- The part lies between a drive pack of about 360 g and the wearer's upper arm, which is about 100 mm across.
- The pack's underside is flat, 147 x 96.5 mm, with 4 mm corners. Datum: its middle; x runs along the arm.
- Four screws inside the pack are reached from below through 5.4 mm holes at x = 25 and 49, y = 21.75 and 33.75. They must stay reachable with a 1.5 mm hex key.
- Two straps draw the pack onto the arm. Someone leaning on it adds 200 N.
- The pad may add at most 8 mm to the height, and mustn't show beyond the pack's edges.
- Worn over a sleeve or on skin for four hours.
- 50 a year.

A flat box on a round arm touches along a line, so the pad's main task is to widen that line. Soft foam 5 mm thick, squeezed by 3 mm on an arm of 50 mm radius, touches over 2 x √(2 x 50 x 3) = 35 mm of width. Along its 141 mm, 200 N then gives about 0.04 MPa.

The outline is 141 x 90.5 mm with 4 mm corners. It stays 3 mm inside the pack's edges, so the foam is hidden and doesn't catch on a sleeve.

Four 6 mm holes lie over the screws. They are 0.6 mm larger than the pack's own holes, so a pad glued on slightly off still lets the key through.

The pad is a flat shape of one thickness, so it is cut from foam sheet by laser. It needs no tool, and the holes come in the same cut.

CAD program (OpenSCAD, mm):

```openscad
// Arm pad. A key reaches the servo's screws through its holes.
// x and y count from the middle of the pack's underside. z = 0 is the face on the arm, and the pack is glued to the face at z = 5.

$fn = 96;

PACK_FRONT = 48.5;
PACK_LENGTH = 195.5;
PACK_LEFT = -30;
PACK_RIGHT = 66.5;
PACK_CORNER = 4;
PACK_MIDDLE = (PACK_LEFT + PACK_RIGHT) / 2;
PACK_WIDTH = PACK_RIGHT - PACK_LEFT;
SPOOL_X = 175;
HORN_FACE = -27;
HORN_THICK = 2;
SERVO_DEPTH = 34;
SERVO_FACE = HORN_FACE - HORN_THICK;
SERVO_SCREWS = [for (x = [-4, -28], z = [-6, 6]) [x, SERVO_FACE - SERVO_DEPTH / 2 + z]];  // its side holes: M2.5 at 24 x 12
SERVO_HOLES = [for (p = SERVO_SCREWS) [SPOOL_X + p[0], -p[1]]];
ARM_PAD = 5;
PAD_HOLE = 6;
BOX_MIDDLE = (PACK_FRONT + PACK_LENGTH) / 2;
BOX_LENGTH = PACK_LENGTH - PACK_FRONT;
PAD_HOLES = [for (p = SERVO_HOLES) p - [BOX_MIDDLE, PACK_MIDDLE]];

module rounded_rectangle(length, width, r) {
    offset(r = r)
        square([length - 2 * r, width - 2 * r], center = true);
}

module pad() {
    linear_extrude(height = ARM_PAD)
        difference() {
            rounded_rectangle(BOX_LENGTH - 6, PACK_WIDTH - 6, PACK_CORNER);
            for (p = PAD_HOLES)
                translate(p)
                    circle(d = PAD_HOLE);
        }
}

pad();
```
